In a screw-driven plate press, this part carries the lead nut down two rods and pushes the hot head through springs. Datum: lead screw's axis, at the nut flange's seat; x right, y rearward, in mm.

- Lead nut: body 16 mm, flange 30 mm on top, two M3 screws at x ±11.5. It must be free to settle on the screw before tightening.
- Guide bushes: 14.04 mm outside, pressed in from below at x ±50; flanges 18 mm.
- Four shoulder bolts at (±30, ±20): 6 mm shanks, 40 mm from the head plate to the bolt heads, which rest on top. They slide as the springs give.
- Springs round them: 12 mm outside, 28 mm long as fitted, pushing up from the head plate.
- Sensor and flag: on a rear face at y 28, 6 mm below the seat; M3 at x 6, 18, 37.5 and 56.5.
- Force: 500 N, 880 N in a fault.
- Case walls: x ±79.
- 1,000 a year.

The bolts and springs set the thickness: 40 − 28 = 12 mm. The rest is a flat plate with accurate, parallel bores, milled from 6061-T6.

It measures 124 × 56 mm. That leaves 5 mm of metal outside the bush bores and 2 mm beyond the springs, and puts the rear face at y 28 for sensor and flag.

The bushes alone guide the plate. Their bores are 14 mm, so the 14.04 mm bushes press in. The nut's hole is 16.5 mm, with 0.25 mm all round, so that the nut can follow the screw before it is tightened and does not bind against the rods. Its flange lies on top, where the pressing force pushes it onto the plate and not against its two screws.

The bolts slide in 6.2 mm holes.

The plate bends most across the nut's hole. At 880 N that is about 440 × 30 / (39.5 × 12² / 6) = 14 MPa, far below what 6061-T6 bears.

CAD program (build123d, mm):

```python
"""Crosshead; z = 0 is its underside, 12 mm below the nut flange's seat."""

from build123d import *

SENSOR_HOLES = 19
BOLTS = [(i * 30, j * 20) for i in (1, -1) for j in (1, -1)]
CROSSHEAD = (124, 56, 12)
RODS = [(50, 0), (-50, 0)]
BUSH = (14, 30)
NUT_SCREWS = [(11.5, 0), (-11.5, 0)]
NUT_HOLE = 16.5
BOLT_HOLE = 6.2
FLAG_X, FLAG_Y, FLAG_SCREW_XS, FORCE_X = 12, CROSSHEAD[1] / 2, (-6, 6), 47
FORCE_SENSOR_XS = [FORCE_X + i * SENSOR_HOLES / 2 for i in (1, -1)]
PITCH = {3: 0.5, 4: 0.7, 5: 0.8}
RIGHT = (1, 0, 0)
REAR = (0, 1, 0)
UP = (0, 0, 1)
ON, UNDER = (Align.CENTER, Align.CENTER, Align.MIN), (Align.CENTER, Align.CENTER, Align.MAX)
CUT = Mode.SUBTRACT


def at(point, way=UP, x_dir=None):
    """A place whose z points along way."""
    return Location(Plane(point, x_dir=x_dir or (REAR if way[0] else RIGHT), z_dir=way))


def holes(points, way, d, depth, point=False):
    """Holes in a face that looks along way; with point they end in the drill's cone."""
    with Locations(*(at(p, way) for p in points)):
        Cylinder(d / 2, depth, align=UNDER, mode=CUT)
        if point:
            with Locations((0, 0, -depth)):
                Cone(0, d / 2, 0.3 * d, align=UNDER, mode=CUT)


def blind_taps(points, way, d, depth):
    holes(points, way, d - PITCH[d], depth + 3 * PITCH[d], point=True)
    holes(points, way, d, depth)


high = CROSSHEAD[2]
top = lambda spots: [(x, y, high) for x, y in spots]
with BuildPart() as crosshead:
    Box(*CROSSHEAD, align=ON)
    holes(top([(0, 0)]), UP, NUT_HOLE, high)
    holes(top(RODS), UP, BUSH[0], high)
    holes(top(BOLTS), UP, BOLT_HOLE, high)
    holes(top(NUT_SCREWS), UP, 3, high)
    blind_taps([(x, FLAG_Y, high / 2) for x in (*(FLAG_X + x for x in FLAG_SCREW_XS), *FORCE_SENSOR_XS)], REAR, 3, 7)

result = crosshead.part
```
